We need 720 of these a year, two for each folding arm of a delivery drone. When an arm is released, friction at its hinge must let it sink slowly.

Datum is the hinge pin, 5.96 mm in diameter, which turns with the arm. A friction ring, 11 mm outside, 6.2 mm bore and 1 mm thick, is glued to the inner face of your piece and rubs on the fixed fork. On the outer face bears either the pin's 9 mm head or a disc spring of 12 mm. The springs clamp the stack with 1,060 N.

Your piece must turn with the arm. The arm's flat side offers an M3 thread 17 mm outward and 12 mm above the pin, level with the ring's outer face. The flat begins 9 mm above the pin; below that the arm's edge is rounded off. Each piece holds back 1.4 N m.

The ring will wear by perhaps 0.1 mm, and your piece must follow it without taking up much of the clamping force. Rain is normal.

The piece has two jobs: hold the ring against turning, yet let it follow its wear. A thin flat link does both. It is stiff in its own plane and soft across it.

The screw is √(17² + 12²) = 20.8 mm from the pin, so 1.4 N m puts only 67 N on it. For the soft direction I treat the link as a strip 9 mm wide and 1 mm thick, held flat at both ends: by the screw against the arm's flat side, and at the pin, where the clamping force keeps it from tilting. Wear draws the link inward over the flat's edge, which crosses its middle 20.8 × 9/12 = 15.6 mm from the pin. From there to the ring 10.1 mm are free to bend. They take about 1,700 N/mm, so bending the link by 0.1 mm costs about 170 N of the 1,060 N, which is a sixth. At 2 mm it would cost eight times as much.

A sixth is too much, so the sheet must come down from the 1 mm drawn to 0.8 mm. That halves the cost to about 90 N, and the link still carries the screw's 67 N with ease.

The pin's end is a 12 mm disc, which backs the whole friction ring and the whole disc spring. From there a 9 mm wide slot shape runs to the screw. The holes are 6.3 mm, free on the pin, and 3.4 mm for the M3.

It is laser-cut from 304 sheet, which stands rain without a coating, and tumbled, so that no burr tilts the ring.

CAD program (CadQuery, mm):

```python
"""Brake plate."""

import math
import cadquery as cq

CLEAR = {3: 3.4, 4: 4.5, 5: 5.5, 6: 6.6}
PIN_Z = -26
PIN_D = 6
BRAKE_T = 1
BRAKE_R = (6, 4.5)
BRAKE_AT = (17, -14)
BRAKE_REACH = math.dist((0, PIN_Z), BRAKE_AT)


def pierce(plate, points, d):
    """Round holes through the plate."""
    return plate.cut(
        cq.Workplane("XY").pushPoints(points).circle(d / 2).extrude(BRAKE_T)
    )


plate = (
    cq.Workplane("XY")
    .center(BRAKE_REACH / 2, 0)
    .slot2D(BRAKE_REACH + 2 * BRAKE_R[1], 2 * BRAKE_R[1])
    .extrude(BRAKE_T)
    .union(cq.Workplane("XY").circle(BRAKE_R[0]).extrude(BRAKE_T))
)
plate = pierce(plate, [(0, 0)], PIN_D + 0.3)
plate = pierce(plate, [(BRAKE_REACH, 0)], CLEAR[3])

result = plate
```
